This part holds a fibre coupler in a keystone opening, 14.7 mm wide and 19.3 high in 1.5 sheet. It goes in from behind, shows a 14.5 x 16 face, and must come out again to the rear under one finger. Openings are 18 apart.

The coupler also enters from behind. Datum: the front of its flanges, which are 14.9 wide, 3.1 thick and 9.4 high. Its nose runs 13.05 forward, 9.4 high and 12.2 wide, but 12.8 wide within 2.6 of mid-height. A steel clip bridges its top for the first 2.85 and is 12.5 wide there; the clip's legs run on forward within those 2.6. On each side a tab of the clip, 0.2 thick and 3.2 high, springs outward and points back: root 8.75 ahead of the datum, tip 1.75 ahead, 14.5 over both tips. Pressing both tabs must free the coupler. Cords pull or push it with 40 N.

Indoors, sometimes damp, -40 to +75 C, V-0. We need 500,000 a year from a simple tool.

Face and latch must keep their size in damp air, so I mould the frame in PC-ABS V-0. Slots, seats and the gap under the latch open along the coupler's axis: two plates parted at the collar's face, no slides.

The collar is 16.8 wide, so it bears by about 1 mm each side of the opening and clears the next jack by 1.2. A fixed lug 1.2 high hooks the lower edge. On top, a 12 wide arm carries a 0.9 ridge that must drop 1.0 to pass. With 1.4 edges and 9.9 from root to ridge, that strains the arm by 2.1% going in; its middle is thinned to 1.15 to ease the finger.

The flanges stop in a notch. Seats for the tabs lie 1.55 ahead of that stop, 0.2 short of the tips, and are sunk 0.4 so that their rims stop the tips skidding outward. Side slots 4.6 high let the tabs open and let fingers press them.

The model, in FreeCAD:

```python
"""Keystone frame. Y runs forward and Z up from the coupler's middle; the datum, the front of its flanges, is at y = FLANGE_Y = 1.55."""

import FreeCAD as App
import Part
from FreeCAD import Vector
from math import radians, tan

DRAFT = 0.5
SLOPE = tan(radians(DRAFT))
SEAM, EDGE_R = 0.05, 0.2
BODY_L = 29.2
FLANGE_L = 3.1
FLANGE_Y = FLANGE_L / 2
BRIDGE_Y1 = 4.4
LEG_Z = 2.6
FACE_W, FACE_H, FACE_Y, FRAME_R = 14.5, 16.0, 13.7, 0.5
COLLAR_W, COLLAR_Y0, COLLAR_Y1, SHELF_Y = 16.8, -1.6, 3.5, -5.6
SLOT_H = 4.6
SEAT_W, SEAT_H, SEAT_DEPTH = 15.0, 4.2, 0.4  # square seats in the collar, whose rims keep the tabs' tips from skidding outward
OPENING_W, OPENING_H = 13.35, 9.9  # SC simplex cut-out: 13.0 x 9.6 at the face
GUIDE_W, GUIDE_Y, GUIDE_Z = 12.65, BRIDGE_Y1 + 0.4, LEG_Z + 0.3  # above and below the clip's legs the side walls are thicker, and guide the body
POCKET_Z, RELIEF_X, RELIEF_W = 6.6, 6.2, 1.3
POCKET_W, POCKET_Y = 8.8, 12.4  # cores out the top and bottom walls
LATCH_W, LATCH_T, LATCH_Z, LATCH_ROOT, LATCH_TIP = 12.0, 1.4, 11.4, -3.9, 8.1
LATCH_R, ROOT_R, FOOT_R = 0.3, 1.1, 0.5
RIDGE_Y, RIDGE_LAND, RIDGE_H, NOSE_Z = 5.6, 0.7, 0.9, 11.25
RAKE = 5  # the ridge overhangs, so that it is still square to the panel when a pull bends the latch
WEB_W, WEB_T = 10.0, 1.15  # between its edges the arm is thinner, to give under a finger from the rear
LIP_L, LIP_ANGLE = 1.0, 42  # the web runs on as a lip that leads the latch under the panel's edge
LUG_H = 1.2
DIMPLE_D, DIMPLE_Y, DIMPLE_DEPTH = 1.5, -0.3, 0.1
MARK_W, MARK_H = 4.4, 1.0  # an ejector's mark on the shelf's end


def wedge(start, end, left, right, bottom, top, inset_x, inset_z):
    """A block along Y whose sides have moved in by the insets at its end."""
    near = (left, right, bottom, top)
    far = (left + inset_x, right - inset_x, bottom + inset_z, top - inset_z)
    (y1, a), (y2, b) = sorted([(start, near), (end, far)])
    return Part.makeWedge(a[0], y1, a[2], b[2], b[0], a[1], y2, a[3], b[3], b[1])


def rounded_wedge(start, end, left, right, bottom, top, inset, radius):
    """The same with conical corners: two crossed blocks and a quarter of a cone in each corner."""
    parts = [
        wedge(start, end, left, right, bottom + radius, top - radius, inset, 0),
        wedge(start, end, left + radius, right - radius, bottom, top, 0, inset),
    ]
    for x, side in ((left + radius, -1), (right - radius, 1)):
        for z, up in ((bottom + radius, -1), (top - radius, 1)):
            section = Part.Face(Part.makePolygon([
                Vector(x, start, z),
                Vector(x + side * radius, start, z),
                Vector(x + side * (radius - inset), end, z),
                Vector(x, end, z),
                Vector(x, start, z),
            ]))
            parts.append(section.revolve(Vector(x, 0, z), Vector(0, -side * up, 0), 90))
    return parts[0].multiFuse(parts[1:]).removeSplitter()


def tapers(start, draft, rows, radius=0):
    """Drafted bars that narrow away from y = start, to both sides of the middle. A row: x, width, bottom, top, y of its end."""
    bars = []
    for x, width, bottom, top, end in rows:
        inset = abs(end - start) * tan(radians(draft))
        for u in sorted({-x, x}):
            left, right = u - width / 2, u + width / 2
            if radius:
                bars.append(rounded_wedge(start, end, left, right, bottom, top, inset, radius))
            else:
                bars.append(wedge(start, end, left, right, bottom, top, inset, inset))
    if len(bars) == 1:
        return bars[0]
    return bars[0].multiFuse(bars[1:]).removeSplitter()


def profile(points, width):
    """A (y, z) outline extruded to a width across the middle."""
    corners = [Vector(-width / 2, y, z) for y, z in points]
    return Part.Face(Part.makePolygon(corners + corners[:1])).extrude(Vector(width, 0, 0))


def frame_room():
    """What is hollowed from the rear: under the shelf, the flanges' notch, the coupler's opening, and pockets beside its ribs."""
    wide = COLLAR_W + 1
    return (
        tapers(SHELF_Y, DRAFT, [(0, wide, -FACE_H / 2 - 1, POCKET_Z, COLLAR_Y0), (0, wide, -OPENING_H / 2, OPENING_H / 2, FLANGE_Y),
                                (RELIEF_X, RELIEF_W, -POCKET_Z, POCKET_Z, FLANGE_Y)])
        .fuse(tapers(SHELF_Y, DRAFT, [(0, OPENING_W, -GUIDE_Z, GUIDE_Z, FACE_Y)]))
        .fuse(tapers(SHELF_Y, DRAFT, [(0, OPENING_W, -OPENING_H / 2, OPENING_H / 2, GUIDE_Y), (0, GUIDE_W, -OPENING_H / 2, OPENING_H / 2, FACE_Y),
                                      (0, POCKET_W, -POCKET_Z, POCKET_Z, POCKET_Y)], FRAME_R))
        .removeSplitter()
    )


def tab_slots():
    """Through both sides, from the face back to the collar: the clip's tabs open into them, and stand on their seats."""
    return tapers(FACE_Y, DRAFT, [(0, COLLAR_W + 1, -SLOT_H / 2, SLOT_H / 2, COLLAR_Y1)]).fuse(
        tapers(COLLAR_Y1, DRAFT, [(0, SEAT_W, -SEAT_H / 2, SEAT_H / 2, COLLAR_Y1 - SEAT_DEPTH)]))


def latch_strip(width, thickness, tip):
    """A strip of the latch: a post on the shelf, an arm, and a ramped ridge that runs out at y = tip. The gap under it opens to the front."""
    post, ridge, under = SHELF_Y + SEAM, LATCH_Z + RIDGE_H, LATCH_Z - thickness
    lip = [(tip, NOSE_Z - (tip - LATCH_TIP) * tan(radians(LIP_ANGLE)))] if tip > LATCH_TIP else []
    deck = [(y, FACE_H / 2 + SEAM + SLOPE * (RIDGE_Y - y)) for y in (FACE_Y, LATCH_ROOT)]
    back, root, foot = (post, LATCH_Z), (LATCH_ROOT, under - SLOPE * (tip - LATCH_ROOT)), deck[-1]
    strip = profile([(post, POCKET_Z), (FACE_Y, POCKET_Z), *deck, root, (tip, under), *lip, (LATCH_TIP, NOSE_Z),
                     (RIDGE_Y + RIDGE_LAND, ridge), (RIDGE_Y - RIDGE_H * tan(radians(RAKE)), ridge), (RIDGE_Y, LATCH_Z), back], width)
    for corner, radius in ((back, LATCH_R), (root, ROOT_R), (foot, FOOT_R)):
        point = Vector(0, *corner)
        edge = min(strip.Edges, key=lambda e: e.CenterOfMass.distanceToPoint(point))
        strip = strip.makeFillet(radius, [edge])
    return strip


def panel_latch():
    """Two edges and a thinner web, drafted both ways from the collar's face."""
    envelope = tapers(COLLAR_Y1, DRAFT, [(0, LATCH_W, 0, LATCH_Z, SHELF_Y)], LATCH_R).fuse(
        tapers(COLLAR_Y1, DRAFT, [(0, LATCH_W, 0, FACE_H, FACE_Y)]))
    return (
        latch_strip(LATCH_W, LATCH_T, LATCH_TIP)
        .cut(Part.makeBox(WEB_W, BODY_L, BODY_L, Vector(-WEB_W / 2, -BODY_L / 2, -BODY_L / 2)))
        .fuse(latch_strip(WEB_W, WEB_T, LATCH_TIP + LIP_L))
        .removeSplitter()
        .common(envelope)
        .cut(Part.makeCylinder(DIMPLE_D / 2, DIMPLE_DEPTH, Vector(0, DIMPLE_Y, LATCH_Z - DIMPLE_DEPTH)))
        .removeSplitter()
    )


deck = FACE_H / 2
# the lug that hooks over the panel's lower edge
lug = profile([(RIDGE_Y, -POCKET_Z), (RIDGE_Y, -deck - LUG_H), (RIDGE_Y + RIDGE_LAND, -deck - LUG_H), (LATCH_TIP, -deck), (LATCH_TIP, -POCKET_Z)],
              LATCH_W)
mark = Part.makeBox(MARK_W, 2 * SEAM, MARK_H, Vector(-MARK_W / 2, SHELF_Y - SEAM, deck - MARK_H))

face = tapers(RIDGE_Y, DRAFT, [(0, FACE_W, -deck, deck, FACE_Y)], FRAME_R)
rim = [edge for edge in face.Edges if all(abs(vertex.Y - FACE_Y) < 1e-4 for vertex in edge.Vertexes)]

result = (
    face.makeFillet(EDGE_R, rim)
    .fuse(tapers(RIDGE_Y, 0, [(0, FACE_W, -deck, deck, COLLAR_Y1)], FRAME_R))  # parallel where it lies in the panel
    .fuse(tapers(COLLAR_Y1, DRAFT, [(0, COLLAR_W, -deck, deck, SHELF_Y)], FRAME_R))
    .removeSplitter()
    .fuse(panel_latch())
    .fuse(lug)
    .removeSplitter()
    .cut(frame_room())
    .cut(tab_slots())
    .cut(mark)
    .removeSplitter()
)
Part.show(result)
```
